This cover closes the front of an electric cylinder's barrel and guides its 25 mm push rod. Distances are from the flange's rear face, where the cover seats.
- Flange: 18 mm thick, 40 mm hole. Four M8 screws on a 46.5 mm square run through flange and cover into the barrel.
- Barrel: 64 mm square, 50 mm bore, front face 30 mm behind.
- Rod: needs a 25 x 28 x 12 bush and a 25 x 33 x 4 wiper. Fully back, its full diameter ends 16.2 mm ahead.
- Piston at its front stop: 35.8 mm nose from 6 mm behind, 44 mm magnet from 31 mm, 49 mm body from 35 mm. A bumper, 39.5 mm across and 4 mm thick, goes before the nose.
- The barrel's switch slots continue: one per side, 13 mm off centre, 5.2 mm mouth, 6.8 mm inside, 5 mm deep.
- Thrust 2,150 N either way; dust and chips; 600 a year.

Four slots and four screw holes run the full length of the square body, so I extrude the section in 6063 and machine only the ends and bores. At 600 a year the die pays.

- A 39.92 mm nose enters the flange and a 49.92 mm spigot, 3 mm long, enters the barrel. They line up rod, flange and barrel.
- The nose is 16 mm long. The wiper sits at its tip and still touches the rod's full diameter when the rod is fully back; a nose flush with the flange's front would let the lip drop off.
- The bush seat lies behind the wiper and ends at the floor of a 40 mm recess. The recess takes the bumper and 27 mm of the piston's nose, length that the barrel would otherwise have to add.
- The last 8 mm of the recess opens to 45 mm to clear the magnet. That leaves a spigot wall of about 2.5 mm.
- Between barrel and flange, the body's thinnest section has about 2,100 mm²: 2,150 / 2,100 = 1 MPa.
- The weakest place is the root of the nose. At the front stop the bumper pushes on the recess's floor, which only a ring 2 mm thick and 40 mm across joins to the body. Its shear area is π x 40 x 2 = 251 mm²: 2,150 / 251 = 8.6 MPa. The push acts about 4 mm inside the ring; if the ring took all of that bending, it would see 2,150 / (π x 40) x 4 x 6 / 2² = 103 MPa. 6063-T6 yields at about 170 MPa, so it holds.

CAD program (CadQuery, mm):

```python
"""Front cover. Carries rod bush, wiper and front bumper; its recess takes the piston's nose at full stroke."""

import cadquery as cq

STROKE = 200
HOME = -5
OVERRUN = 4  # room to switch and brake beyond each end of the stroke
LIMITS = (HOME - OVERRUN, HOME + STROKE + OVERRUN)
EDGE = 0.5
SPIGOT_PLAY = 0.08
CLEAR = {3: 3.4, 4: 4.5, 5: 5.5, 8: 9}
FLANGE_T = 18
ROD_D = 25
BODY, BODY_R, BOLT_SQUARE, NOSE_D = 64, 5, 46.5, 40
COVER_L = 30
BARREL_L = 247
SLOT_OFFSET, SLOT_MOUTH = 13, 5.2
SLOT_W, SLOT_DEPTH, SLOT_LIP, DIE_R = 6.8, 5, 1.5, 0.35  # for the user's drop-in T-slot switches
BORE = 50
SPIGOT_L = 3
SPIGOT_D = BORE - SPIGOT_PLAY
COVER_RECESS, MAGNET_ROOM, NOSE_L, COVER_LAND_D = 40, (45, 8), 16, 26
ROD_BUSH = (ROD_D, 28, 12)
ROD_WIPER = (ROD_D, 33, 4)
NUT_FLANGE_T = 10
PISTON_L = 45
FRONT_BUMPER, REAR_BUMPER, BUMPER_SEAT = (27, 39.5, 4), (18, 27, 6), (27.5, 1)
X_BARREL = FLANGE_T + COVER_L
X_BLOCK = X_BARREL + BARREL_L
X_BUMPER = X_BLOCK - SPIGOT_L + BUMPER_SEAT[1] - REAR_BUMPER[2]
X_NUT = X_BUMPER + LIMITS[0] - NUT_FLANGE_T
X_PISTON = X_NUT - PISTON_L
COVER_FLOOR = X_PISTON - FRONT_BUMPER[2] - LIMITS[1] - FLANGE_T
BUSH_FLOOR = COVER_FLOOR - ROD_BUSH[2]


def grid(w, h):
    return [(-w / 2, -h / 2), (w / 2, -h / 2), (w / 2, h / 2), (-w / 2, h / 2)]


BOLTS = grid(BOLT_SQUARE, BOLT_SQUARE)


def boss(d, z0, z1):
    return cq.Workplane("XY", origin=(0, 0, z0)).circle(d / 2).extrude(z1 - z0)


def rims(piece, *places):
    """The round edges about the axis at each (diameter, z)."""
    return piece.edges("%CIRCLE").filter(
        lambda e: any(
            abs(2 * e.radius() - d) < 0.005 and (e.Center() - cq.Vector(0, 0, z)).Length < 0.005
            for d, z in places
        )
    )


def body_section(port, length):
    """The extruded section: one switch slot in each side, a screw port in each corner."""
    body = (
        cq.Workplane("XY")
        .box(BODY, BODY, length, centered=(True, True, False))
        .edges("|Z")
        .fillet(BODY_R)
    )
    slot = (
        cq.Workplane("XY")
        .box(SLOT_DEPTH, SLOT_MOUTH, length, centered=(False, True, False))
        .union(
            cq.Workplane("XY").box(SLOT_DEPTH - SLOT_LIP, SLOT_W, length, centered=(False, True, False))
        )
        .translate((BODY / 2 - SLOT_DEPTH, SLOT_OFFSET, 0))
    )
    for angle in (0, 90, 180, 270):
        body = body.cut(slot.rotate((0, 0, 0), (0, 0, 1), angle))
    # the slots' edges lie nearer the middle of a side than the body's corner rounds
    body = (
        body.edges("|Z")
        .filter(lambda e: min(abs(e.Center().x), abs(e.Center().y)) < SLOT_OFFSET + SLOT_W)
        .fillet(DIE_R)
    )
    ports = cq.Workplane("XY").pushPoints(BOLTS).circle(port / 2).extrude(length)
    return body.cut(ports)


end = COVER_L + SPIGOT_L
cover = (
    body_section(CLEAR[8], COVER_L)
    .union(boss(NOSE_D - SPIGOT_PLAY, -NOSE_L, 0))
    .union(boss(SPIGOT_D, COVER_L, end))
    .cut(boss(COVER_LAND_D, -NOSE_L, end))
    .cut(boss(ROD_BUSH[1], BUSH_FLOOR, end))
    .cut(boss(ROD_WIPER[1], -NOSE_L, ROD_WIPER[2] - NOSE_L))
    .cut(boss(COVER_RECESS, COVER_FLOOR, end))
    .cut(boss(MAGNET_ROOM[0], end - MAGNET_ROOM[1], end))
)

result = rims(
    cover,
    (NOSE_D - SPIGOT_PLAY, -NOSE_L),
    (SPIGOT_D, end),
    (ROD_WIPER[1], -NOSE_L),
    (ROD_BUSH[1], COVER_FLOOR),
).chamfer(EDGE)
```
